- Drives the output gear of a servo with 0.76 N m at stall, both ways. It turns freely on a fixed pin at up to 410 rpm.
- Datum: lower end, z = 0.
- Pin: 1.98 mm diameter, hardened.
- Output gear: 42 teeth, module 0.4, 20 degrees, shift -0.3, at 11.0 mm centres, from z = -0.1 to 4.5.
- A wheel sits fixed on the upper end, its web from z = 5.0 to 6.4. It must not slide down or slip round.
- Thrust faces: another pinion 0.05 mm below, a brass flange 0.15 mm above z = 6.4.
- Grease, -10 to 50 °C.
- Needed: 20,000 a year.

With 42 teeth at 11.0 mm centres, the pinion has 13. The force on them is 0.76 / 0.0026 = 292 N. Over the 4.5 mm of shared face, with a form factor of about 0.33, the root sees some 490 MPa. So the steel is 16MnCr5, case-hardened: a hard flank over a tough core.

A shift of +0.3 avoids undercut and thickens the roots. Between them and the 2.0 mm bore there is still 1.2 mm of rim.

The hob runs the whole 6.4 mm, with nothing in its way, because the wheel is a separate piece. On the top 1.4 mm the tips measure only 5.6 mm across, not 6.24 mm. What is left of the teeth keys into the wheel, and the step below is the shoulder it is pressed against. A 0.2 mm lead-in starts the press. The bore is reamed before hardening and has 0.02 mm of play on the pin.

The model, in CadQuery:

```python
"""Third pinion."""

import math
import cadquery as cq

SMALL_LEAD_IN = 0.2


class Teeth:
    """A spur gear of 20 degrees."""

    def __init__(self, module, count, shift, backlash):
        self.module = module
        self.count = count
        self.shift = shift
        self.backlash = backlash  # taken off each tooth

    @property
    def tip_d(self):
        return self.module * (self.count + 2 + 2 * self.shift)

    @property
    def root_d(self):
        return self.module * (self.count - 2.5 + 2 * self.shift)


PRESSURE_ANGLE = 20
BACKLASH = 0.01
THIRD_PINION = Teeth(0.4, 13, 0.3, BACKLASH)
GEAR_BORE = 2.0
STUB_DEPTH = 0.8
THIRD_PINION_L = 6.4
THIRD_FACE = 2.4
DISH_H = 1.0
THIRD_STUB = THIRD_FACE - DISH_H


def polar(radius, angle):
    return radius * math.cos(angle), radius * math.sin(angle)


def flank(teeth, r_from, r_to, thinned):
    """Radius and half tooth angle along an involute flank."""
    alpha = math.radians(PRESSURE_ANGLE)
    base_r = teeth.module * teeth.count / 2 * math.cos(alpha)
    at_base = (math.pi / 2 + 2 * teeth.shift * math.tan(alpha) - thinned / teeth.module) / teeth.count + math.tan(alpha) - alpha
    r_from = max(r_from, base_r)
    radii = [r_from + (r_to - r_from) * share for share in (0, 0.25, 0.6, 1)]
    rolls = [math.acos(min(base_r / r, 1)) for r in radii]
    return [(r, at_base - math.tan(roll) + roll) for r, roll in zip(radii, rolls)]


def gear_outline(teeth):
    """Involute teeth, the first on +x."""
    root_r, pitch = teeth.root_d / 2, 2 * math.pi / teeth.count
    points = flank(teeth, root_r, teeth.tip_d / 2, teeth.backlash)
    (foot_r, foot), (tip_r, tip) = points[0], points[-1]
    outline = cq.Workplane("XY").moveTo(*polar(root_r, -foot))
    for middle in (k * pitch for k in range(teeth.count)):
        rising = [polar(r, middle - half) for r, half in points]
        falling = [polar(r, middle + half) for r, half in reversed(points)]
        if foot_r > root_r:
            outline = outline.lineTo(*rising[0])
        outline = (
            outline.spline(rising[1:], includeCurrent=True)
            .threePointArc(polar(tip_r, middle), polar(tip_r, middle + tip))
            .spline(falling[1:], includeCurrent=True)
        )
        if foot_r > root_r:
            outline = outline.lineTo(*polar(root_r, middle + foot))
        outline = outline.threePointArc(polar(root_r, middle + pitch / 2), polar(root_r, middle + pitch - foot))
    return outline.close()


def stub_d(pinion):
    """Where a pinion enters its wheel, its tips are cut back to leave a shoulder."""
    return round(pinion.tip_d - 2 * STUB_DEPTH * pinion.module, 1)


teeth = THIRD_PINION
length = THIRD_PINION_L
stub = THIRD_STUB
bore = GEAR_BORE
stub_r = stub_d(teeth) / 2

# stub, with its lead-in
cut_back = (
    cq.Workplane("XZ")
    .polyline([
        (stub_r - SMALL_LEAD_IN, length),
        (stub_r, length - SMALL_LEAD_IN),
        (stub_r, length - stub),
        (teeth.tip_d, length - stub),
        (teeth.tip_d, length),
    ])
    .close()
    .revolve(360, (0, 0), (0, 1))
)

result = (
    gear_outline(teeth)
    .extrude(length)
    .cut(cut_back)
    .faces(">Z")
    .workplane(origin=(0, 0, 0))
    .hole(bore)
)
```
